Sensor, magnet and wiring of a camera gimbal lie in a room in the outer face of its motor arm, and this piece closes it. From the pitch axis (y rearward, z up), the arm's face is round in front with a 10 mm radius, and reaches back to y = 18 between z = ±8.3. The room is a 16.2 mm circle on the axis that runs on rearward to y = 18 between z = −5.4 and 7.1; from y = 11.7 its lower side is at −6.2. At y = 18 the room is open, and the controller board that stands behind it ends 0.7 mm below the face. A lead stands 1.05 mm above the face, and a magnet turns 0.2 mm above it. The piece only has to take fingers and dust, but workshop staff must get it off with a thin blade and put it back. It adds to a tight mass limit. Yearly need: 1,500.

Nothing loads this cover, so light PC-ABS is enough, and 1,500 a year justify a simple two-plate mould. Everything opens along the pitch axis, and the outside slopes in from the rim to the face, which helps it leave the mould.

It stands 2.1 mm high with a 1 mm face. That leaves 1.1 mm inside, just 0.05 mm over the lead, so the lead must lie flat when the cover goes on.

A lip 0.6 mm deep follows the front of the round room with 0.15 mm of play and centres the cover. Two keys at y = 13 to 15.2 sit inside the room's upper and lower sides and stop it from turning.

At the rear, a flat underside would let dust in through a slot 0.7 mm high and 13.3 mm long over the controller board's edge. So a sill 0.6 mm deep runs under the rear edge, from y = 17 to 18 and from z = −6.05 to 6.95. It leaves 0.1 mm over the board and 0.15 mm at each end.

Screws would need bosses in a room that is already full, so peelable adhesive holds it. Under the lower edge a relief 4 mm long and 0.6 mm high lets the blade in.

CAD program (build123d, mm):

```python
"""Arm cover. Origin on the axis, on the arm's outer face."""

from build123d import *

ARM_HALF = 8.3
BOARD_Y = 18
BOARD_R = 1.2
DRUM_D = 20
ROOM_D = 16.2
ROOM_Z = (-5.4, 7.1)
WELL_Z = (-6.2, ROOM_Z[1])
COVER_H, COVER_WALL, COVER_LAND, COVER_RIM_D, COVER_FACE_D = 2.1, 1, 0.3, 19.1, 15
COVER_RIM_LOW, COVER_FACE_Z, COVER_FACE_END = -7.3, (-5.2, 7.1), 16
NOTCH_Z, NOTCH_END = 7.5, 11.6
PRY_Y, PRY_Z, PRY_H = (7.5, 11.5), (-6.5, -5.5), 0.6  # relief for a blade under the lower edge
COVER_ROOM_D, COVER_ROOM_Z, COVER_ROOM_END = 14.2, (-4.8, 6.5), 15.2
LIP_H, LIP_PLAY, LIP_END, KEY_Y = 0.6, 0.15, 2.5, (13, 15.2)
SILL_Y = (17, BOARD_Y)  # as deep as the lip, which leaves 0.1 over the controller board's edge
LOW = (Align.CENTER, Align.CENTER, Align.MIN)


def span(u, v, r=0, mode=Mode.ADD):
    """A rectangle from u[0] to u[1] and from v[0] to v[1], with corner radius r."""
    with Locations(((u[0] + u[1]) / 2, (v[0] + v[1]) / 2)):
        if r:
            RectangleRounded(u[1] - u[0], v[1] - v[0], r, mode=mode)
        else:
            Rectangle(u[1] - u[0], v[1] - v[0], mode=mode)


ceiling, lip_r = COVER_H - COVER_WALL, ROOM_D / 2 - LIP_PLAY
with BuildPart() as cover:
    with BuildSketch(Plane.YZ, Plane.YZ.offset(COVER_LAND)):
        span((0, BOARD_Y), (COVER_RIM_LOW, ARM_HALF), BOARD_R)
    with BuildSketch(Plane.YZ.offset(COVER_H)):
        span((0, COVER_FACE_END), COVER_FACE_Z, BOARD_R)
    loft(ruled=True)
    with BuildSketch(Plane.YZ):  # notch in the top edge
        span((-1, NOTCH_END), (NOTCH_Z, DRUM_D))
        span(PRY_Y, (-DRUM_D, PRY_Z[0]))  # and one for the blade in the lower edge
    extrude(amount=COVER_H, mode=Mode.SUBTRACT)
    with Locations(Plane.YZ):
        Cylinder(COVER_RIM_D / 2, COVER_LAND, align=LOW)
    with Locations(Plane.YZ.offset(COVER_LAND)):
        Cone(COVER_RIM_D / 2, COVER_FACE_D / 2, COVER_H - COVER_LAND, align=LOW)
    with BuildSketch(Plane.YZ):  # relief in which the blade lifts it
        span(PRY_Y, PRY_Z)
    extrude(amount=PRY_H, mode=Mode.SUBTRACT)
    with BuildSketch(Plane.YZ):  # lip that centres it
        Circle(lip_r)
        span((LIP_END, ROOM_D), (-ROOM_D, ROOM_D), mode=Mode.SUBTRACT)
    extrude(amount=-LIP_H)
    with BuildSketch(Plane.YZ.offset(ceiling)):
        Circle(COVER_ROOM_D / 2)
        span((0, COVER_ROOM_END), COVER_ROOM_Z, COVER_WALL / 2)
    extrude(amount=-ceiling - LIP_H, mode=Mode.SUBTRACT)
    with BuildSketch(Plane.YZ.offset(ceiling)):  # keys that clock it
        span(KEY_Y, (WELL_Z[1] - LIP_PLAY - COVER_WALL, WELL_Z[1] - LIP_PLAY))
    extrude(amount=-ceiling - LIP_H)
    with BuildSketch(Plane.YZ):
        span(KEY_Y, (WELL_Z[0] + LIP_PLAY, WELL_Z[0] + LIP_PLAY + COVER_WALL))
    extrude(amount=-LIP_H)
    with BuildSketch(Plane.YZ):  # sill that keeps dust out at the rear
        span(SILL_Y, (WELL_Z[0] + LIP_PLAY, WELL_Z[1] - LIP_PLAY))
    extrude(amount=-LIP_H)

result = cover.part
```
